Leads and a fuel hose on our mower need holding well away from the frame. Design one support for all three places.

It stands on a flat steel face. The centre of its eye is 118 mm from that face, and the lead passes parallel to the face. The eye takes a standard rubber grommet made for a 22 mm hole in 1.5 mm sheet. In two of the places the face is the top of a tube 40 mm wide with edges rounded to 6 mm, and the eye stands over its middle.

A mechanic may tug the lead with 50 N along its run. The engine shakes everything, and it is wet. Quantity: 1,500 a year.

The grommet fixes the sheet at 1.5 mm, and a tug of 50 N at 118 mm puts 5.9 N m on the root. A flat strip 34 mm wide would see about 460 MPa there and fold over.

So one long edge is turned up by 14 mm. The angle section brings the root down to roughly 88 MPa. The flange stops 17 mm short of the eye's centre, where a flat strip is enough and the grommet needs room.

The piece is laser cut from DC01 and folded once. Its end is a 17 mm radius round the 22 mm hole, which leaves 6 mm of metal. The foot is 31 mm wide and is welded straight to the face, with no separate base.

On the tube only the middle 28 mm of the top is flat, so the flange's outer face is 14 mm from the strip's centre line and stands on the flat. With the fold 6 mm further out, beside a full 34 mm strip, the flange would stand over the rounded edge, with a gap of 2 mm under its inner face and 6 mm under its outer one. That is too much to fill soundly on 1.5 mm sheet, and without that weld the tug would fall on the flat strip, which would fold over. The strip's other edge reaches 3 mm past the flat, but the gap there is at most 0.8 mm, and even with no weld on those 3 mm the root would see only about 89 MPa.

Beyond the flange, the folded edge runs on 11 mm from the centre line, where the bend begins, until it meets the eye's radius. The flat strip is 28 mm wide there and sees about 81 MPa.

The model, in OpenSCAD:

```openscad
// Lead stay.

$fn = 96;

PANEL_T = 1.5;
GROMMET_HOLE = 22;
LOOP_R = 17;
STAY_L = 118;
STAY_FLANGE = 14;
TUBE_FLAT = 28;  // the top of a 40 mm tube between its rounded edges

edge = TUBE_FLAT / 2;  // the flange's outer face, so that all of it stands on the flat
bend = edge - 2 * PANEL_T;  // where the flat strip ends and the bend begins

function arc(centre, r, from, to, steps = $fn / 4) =
    [for (i = [0:steps])
        let (a = from + (to - from) * i / steps)
        centre + r * [cos(a), sin(a)]];

// A tab from x = 0 that holds a grommet on x = reach; one edge lies on y = side until it meets the eye.
module lead_eye(reach, side) {
    linear_extrude(PANEL_T)
        difference() {
            union() {
                translate([0, -LOOP_R])
                    square([reach, LOOP_R + side]);
                translate([reach, 0])
                    circle(LOOP_R);
            }
            translate([reach, 0])
                circle(d = GROMMET_HOLE);
        }
}

// The section of the bent edge; the inside radius is the sheet's thickness.
module folded() {
    centre = [bend, 2 * PANEL_T];
    polygon(concat(
        [[bend - 1, 0]],
        arc(centre, 2 * PANEL_T, -90, 0),
        [[edge, STAY_FLANGE], [edge - PANEL_T, STAY_FLANGE]],
        arc(centre, PANEL_T, 0, -90),
        [[bend - 1, PANEL_T]]
    ));
}

union() {
    lead_eye(STAY_L, bend);
    rotate([90, 0, 90])
        linear_extrude(STAY_L - LOOP_R)
            folded();
}
```
